Each thruster of an underwater vehicle needs a fixed core that carries the stator and the shaft's two bearings, flooded with sea water; with eight thrusters, that is 12,000 a year. From the face that meets the duct's 24 mm hub, counted aft, the potted stator has a 27 mm foot that seats at 4 mm and a 9.05 mm bore that ends at 27 mm. Flanged plastic bushes, 5.5 mm outside with flanges of 9.5 × 0.75 mm, go in from both ends for a 4 mm shaft, three M2 screws at 7.5 mm radius come through the hub, and the thruster gives about 22 N and 0.25 N m.

Both bushes must be in line, or a plain shaft binds. So the piece is turned from bar, and one 5.5 mm bore is reamed right through in the same chucking as the stem.

The stem is 9 mm across for the stator's bore, which leaves a wall of 1.75 mm. The flange is 27 mm across, as wide as the stator's foot, and 4 mm thick, enough for two diameters of M2 thread. The motor's torque puts only 0.25 / (3 × 0.0075) = 11 N on each screw.

At the front a recess of 10 × 0.8 mm sinks the bush's flange, so the base sits flat on the hub. The rear bush's flange bears on the stem's end. A 1.5 mm chamfer brings the flange's front edge down to the 24 mm hub, so the water meets no step.

6061-T6 takes the stator's heat to the water, and anodising guards it there.

CAD program (CadQuery, mm):

```python
"""Motor base. z runs forward along the shaft, from the duct's mouth: the face on the hub lies at z = -7, and the stem points aft, to z = -34."""

import cadquery as cq

HUB_SEAT = -7
WIDE_STRUT = 138
MOTOR_D = 27
STATOR_SEAT = -11
STATOR_END = -34
BUSH_SEATS = (-7.8, STATOR_END)

flange = (
    cq.Workplane("XY", origin=(0, 0, STATOR_SEAT))
    .circle(MOTOR_D / 2)
    .extrude(HUB_SEAT - STATOR_SEAT)
    .faces(">Z").edges().chamfer(1.5)
    .faces("<Z").edges().chamfer(0.2)
)

stem = (
    cq.Workplane("XY", origin=(0, 0, STATOR_END))
    .circle(9 / 2)
    .extrude(STATOR_SEAT - STATOR_END)
    .faces("<Z").edges().chamfer(0.4)
)

# The bore, with the seat of the bush's head
part = (
    flange.union(stem)
    .faces(">Z").workplane(origin=(0, 0, HUB_SEAT))
    .cboreHole(5.5, 10, HUB_SEAT - BUSH_SEATS[0])
)

# Tapped M2 holes for the motor's screws, right through the flange
result = (
    part.faces(">Z").workplane(origin=(0, 0, HUB_SEAT))
    .polarArray(7.5, WIDE_STRUT - 60, 360, 3)
    .hole(2)
)
```
